This gear turns the drive through a right angle just after the motor, and hands it on to a parallel axle. It runs on a fixed 2 mm steel pin; z is measured along the pin from the height of the motor's axis.

Driver: an acetal pinion of 9 teeth, module 0.5, 20 degrees, profile shift +0.3. Its axis crosses the pin at z = 0, and it lies 4.9 to 9.3 mm from it. The reduction must be 3.

Driven: an acetal wheel of 30 teeth, shift -0.3, at 10.5 mm centres, from z = -1.5 to 0.8.

A rest lies below at z = -4.35, and the next gear on the pin begins at z = 1.35. Speed is 3,000 rpm and the torque at stall 5 mN m. Greased, quiet enough for a classroom, 8,000 a year.

Both mates are acetal, so I mould this gear in nylon, PA6, which runs better against acetal than acetal does on itself. Face teeth and pinion are one piece.

Three to one on 9 teeth gives 27 face teeth. They stand between 6.6 and 7.6 mm radius, under the driving pinion. That pinion's tips reach 2.9 mm from its axis, so the roots lie at z = -3.05, with 0.15 mm to spare. The tips stop at -1.95, 0.45 mm under the driven wheel, which overlaps them. Because the pinion's pitch stays the same while the radius grows, the flanks lean from 16 degrees inside to 33 degrees at the rim.

The second mesh needs 42 teeth in all at these centres, so the upper pinion has 12, with a shift of +0.3. It ends at z = 1.2, 0.15 mm below the next gear. The disc is 1.25 mm thick, and its back runs 0.05 mm above the rest. The bore is 2.1 mm.

The model, in build123d:

```python
"""Crown gear."""

import math
from build123d import *

UP = (Align.CENTER, Align.CENTER, Align.MIN)
PIN_RUN = 2.1
MODULE = 0.5
PRESSURE_ANGLE = 20
BACKLASH = 0.08
CROWN_BACKLASH = 0.18
STAGES = [(9, 27, 0.3), (12, 30, 0.3), (14, 28, 0.2), (10, 32, 0.35)]  # pinion, wheel, profile shift: 3 x 2.5 x 2 x 3.2 = 48
CROWN_Z, CROWN_RADII = (-4.3, -3.05, -1.95, 1.2), (6.6, 7.6)  # underside, roots, tips, top of its pinion


def polar(radius, degrees):
    return radius * math.cos(math.radians(degrees)), radius * math.sin(math.radians(degrees))


def half_tooth(teeth, shift, radius):
    """Half the angle of an involute tooth at that radius, in radians. The wheels give all the backlash, so that the pinions keep their tips."""
    pressure, pitch = math.radians(PRESSURE_ANGLE), MODULE * teeth / 2
    here = math.acos(min(pitch * math.cos(pressure) / radius, 1))
    thick = MODULE * (math.pi / 2 + 2 * shift * math.tan(pressure)) - (BACKLASH if shift < 0 else 0)
    return thick / (2 * pitch) + math.tan(pressure) - pressure - math.tan(here) + here


def gear_outline(teeth, shift, first):
    """Spur teeth; the first points toward that angle."""
    pitch = MODULE * teeth / 2
    root, tip = pitch - MODULE * (1.25 - shift), pitch + MODULE * (1 + shift)
    foot = max(root, pitch * math.cos(math.radians(PRESSURE_ANGLE)))
    spot = lambda k, side, r: polar(r, first + k * 360 / teeth + side * math.degrees(half_tooth(teeth, shift, r)))
    with BuildSketch() as outline:
        with BuildLine():
            for k in range(teeth):
                for side in (-1, 1):
                    ThreePointArc(*[spot(k, side, r) for r in (foot, (foot + tip) / 2, tip)])
                    if foot > root:
                        Line(spot(k, side, root), spot(k, side, foot))
                Line(spot(k, -1, tip), spot(k, 1, tip))
                Line(spot(k, 1, root), spot(k + 1, -1, root))
        make_face()
    return outline.sketch


def toothed(stage, is_pinion, toward, z0, z1):
    """The pinion or wheel of a stage, with a tooth of the pinion and a gap of the wheel toward its mate."""
    pinion, wheel, shift = STAGES[stage]
    outline = gear_outline(pinion, shift, toward) if is_pinion else gear_outline(wheel, -shift, toward + 180 / wheel)
    with BuildPart() as gear:
        extrude(Pos(0, 0, z0) * outline, amount=z1 - z0, dir=(0, 0, 1))
    return gear.part


(pinion, teeth, shift), (under, root, tip, top) = STAGES[0], CROWN_Z
with BuildPart() as tooth:
    for radius in CROWN_RADII:  # the flanks lean further toward the rim
        rolls = radius * pinion / teeth
        lean = math.tan(math.acos(MODULE * pinion / 2 * math.cos(math.radians(PRESSURE_ANGLE)) / rolls))
        half = rolls * (math.pi / pinion - half_tooth(pinion, shift, rolls)) - CROWN_BACKLASH / 2
        high, low = half - (rolls + tip) * lean, half - (rolls + root) * lean
        with BuildSketch(Plane.YZ.offset(radius)):
            Polygon((-low, root), (low, root), (high, tip), (-high, tip), align=None)
    loft(ruled=True)
with BuildPart() as gear:
    with Locations((0, 0, under)):
        Cylinder(CROWN_RADII[1] + 0.1, root - under, align=UP)
    with PolarLocations(0, teeth, 180 + 180 / teeth):
        add(tooth.part)
    add(toothed(1, True, 0, root, top))
    Cylinder(PIN_RUN / 2, 20, mode=Mode.SUBTRACT)

result = gear.part
```
